A cleaning robot's brush roller is driven at one end. At the other it needs a journal that turns with it and also keeps a loose bearing block on the roller when the user takes both out.

- Datum: outer face of the roller's end cap, distances outward.
- Cap: ABS, hole of 2.98, from 0 to 5.6 inward, then a wider 4 mm space down to 11 inward.
- Block: acetal, bore of 3.2 from 0.3 to 4.5, then a 5.8 counterbore open to 7.
- Speed 1,000 rpm. A jam at this end puts up to 12 N across the journal.
- Damp dust and hair; 50,000 a year.

The pin must grip one hole and run in the next. I head it from steel wire in one blow, with a plain 3 mm shank and a rolled knurl only where the cap lies. The knurl runs from 5.5 to 10.3 under the head and the cap's hole from 4.7 to 10.3, so the block sees only smooth steel. A plain shank would be only 0.02 over the cap's hole, too little to rely on. So the knurl, straight and of 0.5 pitch, measures 3.1 over the crests, which bites 0.12 into the 2.98 hole and still passes through the block's 3.2 bore.

Strength doesn't set the size. With 12 N about 2.4 mm from the cap, bending is 12 × 2.4 / 2.65 = 11 MPa. Bearing pressure is 12 / (3 × 4.2) = 1 MPa, which the acetal block takes.

The head is 5.2 across and 1.2 thick. It drops into the counterbore, sits 0.2 off its floor and is too wide for the 3.2 bore, so the block can't fall off. Turning would make the same shape but waste the metal round the shank. Zinc plating protects it from damp.

The part in FreeCAD (millimetres):

```python
"""Roller pin. z = 0 is the underside of the head, 4.7 outside the cap's outer face; +z runs inward, into the cap."""

import math

import FreeCAD as App
import Part
from FreeCAD import Vector

ROLLER_PIN_D = 3


def turned(profile):
    """Revolves (r, z) points about an upright axis."""
    points = [Vector(0, r, z) for r, z in profile]
    section = Part.Face(Part.makePolygon(points + points[:1]))
    return section.revolve(Vector(0, 0, 0), Vector(0, 0, 1), 360)


AXLE_HEAD = (7, 1.2)


def headed(shank, length, head=AXLE_HEAD):
    """The profile of a pin with a flat head under z = 0."""
    (d, h), r = head, shank / 2
    return [(0, -h), (d / 2 - 0.3, -h), (d / 2, 0.3 - h), (d / 2, 0), (r, 0), (r, length - 0.4), (r - 0.4, length), (0, length)]


ROLLER_PIN_L, ROLLER_PIN_KNURL = 12, (5.5, 10.3)  # plain in the bearing block, knurled in the cap
ROLLER_PIN = headed(ROLLER_PIN_D, ROLLER_PIN_L, (5.2, 1.2))
KNURL_D, KNURL_N, KNURL_GROOVE = 3.1, 19, 0.23  # over the crests; grooves at a pitch of 0.5; the side of their square section


def knurl(pin, d, z0, z1):
    """A straight knurl of size d over its crests, which rise as the grooves between them are rolled in."""
    crests = Part.makeCylinder(d / 2, z1 - z0, Vector(0, 0, z0))
    r, s = d / 2, KNURL_GROOVE / math.sqrt(2)
    corners = [Vector(r + s, 0, z0), Vector(r, s, z0), Vector(r - s, 0, z0), Vector(r, -s, z0)]
    groove = Part.Face(Part.makePolygon(corners + corners[:1])).extrude(Vector(0, 0, z1 - z0))
    grooves = [groove.rotated(Vector(0, 0, 0), Vector(0, 0, 1), i * 360 / KNURL_N) for i in range(KNURL_N)]
    return pin.fuse(crests).removeSplitter().cut(grooves).removeSplitter()


result = knurl(turned(ROLLER_PIN), KNURL_D, *ROLLER_PIN_KNURL)
Part.show(result)
```
